At the back of a servo motor, one part has to hold the rear bearing, carry the resolver and close the housing. Zero is the housing's rear end face, plus outward. The housing is 124 by 148 mm with a 105 mm bore, and the winding inside it, 72 mm across its own opening, reaches to -7. The 25 × 47 × 12 bearing belongs at -9 to +3, and a wave washer behind it needs 1.2 mm and pushes with about 110 N. The resolver, 52 mm in diameter with three M4 screws on a 32 mm radius, and a cast cap both sit at +12. Four M8 screws pass at (±44, ±56), and the resolver's wires come through at (0, -57). The housing's end has two M5 threads, at (32, 63) and (-32, -63), and two M4 screws hold the cap, at (-34, 64.5) and (34, -64.5). Radial load stays near 0.4 kN. Coolant must not get in at either joint. 1,600 a year.

Most of the bearing lies inside the housing, where the winding leaves a 72 opening. I put it in a hub 60 across that reaches into that opening with 6 to spare, which keeps the motor short.

The seat is 47 in diameter and 13.2 deep: 12 for the bearing and 1.2 for the washer. The bearing stays free to slide, so the washer can preload the shaft and take up the housing's growth when it warms. A 40 hole leaves a lip for the washer to push on.

The load is small and what counts is alignment, so the part is milled from 6061-T6 plate in two set-ups. A 104.9 spigot centres it in the housing, and a recess 2 deep centres the resolver. Both faces have a groove for a 2 mm O-ring, drawn out to an oval so that the 8 mm wire hole stays inside the seal. Two sunk M5 screws hold the shield before the long screws go in, and two M4 threads take the cap.

The model, in FreeCAD:

```python
"""Rear shield. z counts from the motor's mounting face, so the housing's rear end face, the brief's zero, is at z = 129; plus is outward in both."""

import FreeCAD as App
import Part
from FreeCAD import Vector
from math import cos, radians, sin, sqrt


def ring_of(radius, angles):
    return [(radius * cos(radians(a)), radius * sin(radians(a))) for a in angles]


def four_ways(x, y):
    return [(x, y), (x, -y), (-x, y), (-x, -y)]


LEAD_IN = 0.5
SHIELD_SLIP = 0.1
PITCH = {4: 0.7}
CLEARANCE_HOLE = {5: 5.5, 8: 9}
RUN_OUT = 2.5  # pitches drilled beyond a blind thread
THREAD = {"resolver": 8, "cap": 7}
BARREL, BARREL_CORNER, BARREL_R = (62, 74), (52, 64), 12
TIE_SCREWS = four_ways(44, 56)
SHIELD_SCREWS, SHIELD_SINK = [(32, 63), (-32, -63)], (10, 5.5)  # they keep a motor together while its tie screws are out
CAP_SCREWS = [(-34, 64.5), (34, -64.5)]
CASING_RING_R = 58.5
CASING_RING_STRAIGHT = 10
CASING_GROOVE = (2.5, 1.5)
HOUSING_Z = (12, 129)
REAR_SHIELD_Z = 141
SPIGOT_L = 4
REAR_BORE = 105
WIRE_WAY_Y, WIRE_WAY_D = -57, 8
MOTOR_BEARING = (25, 47, 12)
REAR_BEARING_Z = 120
WAVE_GAP = 1.2
REAR_SEAT_Z = REAR_BEARING_Z + MOTOR_BEARING[2] + WAVE_GAP
RESOLVER_D = 52
RESOLVER_RECESS = 2
RESOLVER_SCREWS = ring_of(32, (60, 180, 300))


def turned(d, start, end, flare=0, spot=(0, 0)):
    """A round body from start to end; flare widens its first end by a 45 degree cone, or narrows it if negative."""
    way = 1 if end > start else -1
    axis = Vector(0, 0, way)
    length = abs(flare)
    body = Part.makeCylinder(d / 2, abs(end - start) - length, Vector(*spot, start + way * length), axis)
    if flare:
        body = body.fuse(Part.makeCone(d / 2 + flare, d / 2, length, Vector(*spot, start), axis))
    return body


def bore(shape, spots, d, start, end, lead_in=0):
    """Round holes from start to end along z, with a chamfer at the mouth."""
    for spot in spots:
        shape = shape.cut(turned(d, start, end, lead_in, spot))
    return shape


def tap_drill(size):
    return round(size - PITCH[size] + 0.001, 1)


def tapped(shape, spots, size, start, depth):
    """Blind threads from start; depth carries the direction."""
    run_out = RUN_OUT * PITCH[size] * (1 if depth > 0 else -1)
    shape = bore(shape, spots, size, start, start + depth)
    return bore(shape, spots, tap_drill(size), start, start + depth + run_out)


def barrel(z):
    """The motors' section: four arcs with rounded corners."""
    (x, y), (cx, cy) = BARREL, BARREL_CORNER
    side_r = (cy**2 + (x - cx)**2) / (2 * (x - cx))
    top_r = (cx**2 + (y - cy)**2) / (2 * (y - cy))
    side_centre, top_centre = Vector(x - side_r, 0, 0), Vector(0, y - top_r, 0)

    # the corner's centre lies BARREL_R inside both arcs
    a, b = side_r - BARREL_R, top_r - BARREL_R
    line = top_centre - side_centre
    d = line.Length
    line.normalize()
    along = (a**2 - b**2 + d**2) / (2 * d)
    centre = side_centre + line * along + Vector(-line.y, line.x, 0) * sqrt(a**2 - along**2)

    to_side = (centre - side_centre).normalize()
    to_top = (centre - top_centre).normalize()
    to_middle = (to_side + to_top).normalize()
    p, m, q = [centre + way * BARREL_R for way in (to_side, to_middle, to_top)]
    outline = [(x, 0), (p.x, p.y), (m.x, m.y), (q.x, q.y),
               (0, y), (-q.x, q.y), (-m.x, m.y), (-p.x, p.y),
               (-x, 0), (-p.x, -p.y), (-m.x, -m.y), (-q.x, -q.y),
               (0, -y), (q.x, -q.y), (m.x, -m.y), (p.x, -p.y)]
    points = [Vector(px, py, z) for px, py in outline]
    edges = [Part.Arc(points[i], points[(i + 1) % 16], points[(i + 2) % 16]).toShape() for i in range(1, 16, 2)]
    return Part.Face(Part.Wire(edges))


def oval(z, radius):
    """The line of a motor's casing rings, which goes round the wire way."""
    h = CASING_RING_STRAIGHT / 2
    right_low, right_high = Vector(radius, -h, z), Vector(radius, h, z)
    left_high, left_low = Vector(-radius, h, z), Vector(-radius, -h, z)
    return Part.Face(Part.Wire([
        Part.LineSegment(right_low, right_high).toShape(),
        Part.Arc(right_high, Vector(0, h + radius, z), left_high).toShape(),
        Part.LineSegment(left_high, left_low).toShape(),
        Part.Arc(left_low, Vector(0, -h - radius, z), right_low).toShape(),
    ]))


CASING_JOINTS = [(HOUSING_Z[1], 1), (REAR_SHIELD_Z, -1)]  # level, and the way into the shield


def casing_groove(shape, level, way):
    width, depth = CASING_GROOVE
    along = Vector(0, 0, way * depth)
    outer = oval(level, CASING_RING_R + width / 2).extrude(along)
    inner = oval(level, CASING_RING_R - width / 2).extrude(along)
    return shape.cut(outer.cut(inner))


REAR_HUB_D, REAR_LIP_D = 60, 40

shield = barrel(HOUSING_Z[1]).extrude(Vector(0, 0, REAR_SHIELD_Z - HOUSING_Z[1]))
spigot = turned(REAR_BORE - SHIELD_SLIP, HOUSING_Z[1] - SPIGOT_L, HOUSING_Z[1] + 1, -LEAD_IN)
hub = turned(REAR_HUB_D, REAR_BEARING_Z, HOUSING_Z[1] - SPIGOT_L, -LEAD_IN)
shield = shield.fuse(spigot).fuse(hub).removeSplitter()

shield = bore(shield, [(0, 0)], MOTOR_BEARING[1], REAR_BEARING_Z, REAR_SEAT_Z, lead_in=LEAD_IN)
shield = bore(shield, [(0, 0)], REAR_LIP_D, REAR_BEARING_Z, REAR_SHIELD_Z)
shield = bore(shield, [(0, 0)], RESOLVER_D, REAR_SHIELD_Z, REAR_SHIELD_Z - RESOLVER_RECESS, lead_in=LEAD_IN)
shield = bore(shield, TIE_SCREWS, CLEARANCE_HOLE[8], HOUSING_Z[1], REAR_SHIELD_Z)
shield = bore(shield, SHIELD_SCREWS, CLEARANCE_HOLE[5], HOUSING_Z[1], REAR_SHIELD_Z)
shield = bore(shield, SHIELD_SCREWS, SHIELD_SINK[0], REAR_SHIELD_Z, REAR_SHIELD_Z - SHIELD_SINK[1])
shield = bore(shield, [(0, WIRE_WAY_Y)], WIRE_WAY_D, HOUSING_Z[1], REAR_SHIELD_Z)
shield = tapped(shield, RESOLVER_SCREWS, 4, REAR_SHIELD_Z, -THREAD["resolver"])
shield = tapped(shield, CAP_SCREWS, 4, REAR_SHIELD_Z, -THREAD["cap"])
for joint in CASING_JOINTS:
    shield = casing_groove(shield, *joint)

result = shield.removeSplitter()
Part.show(result)
```
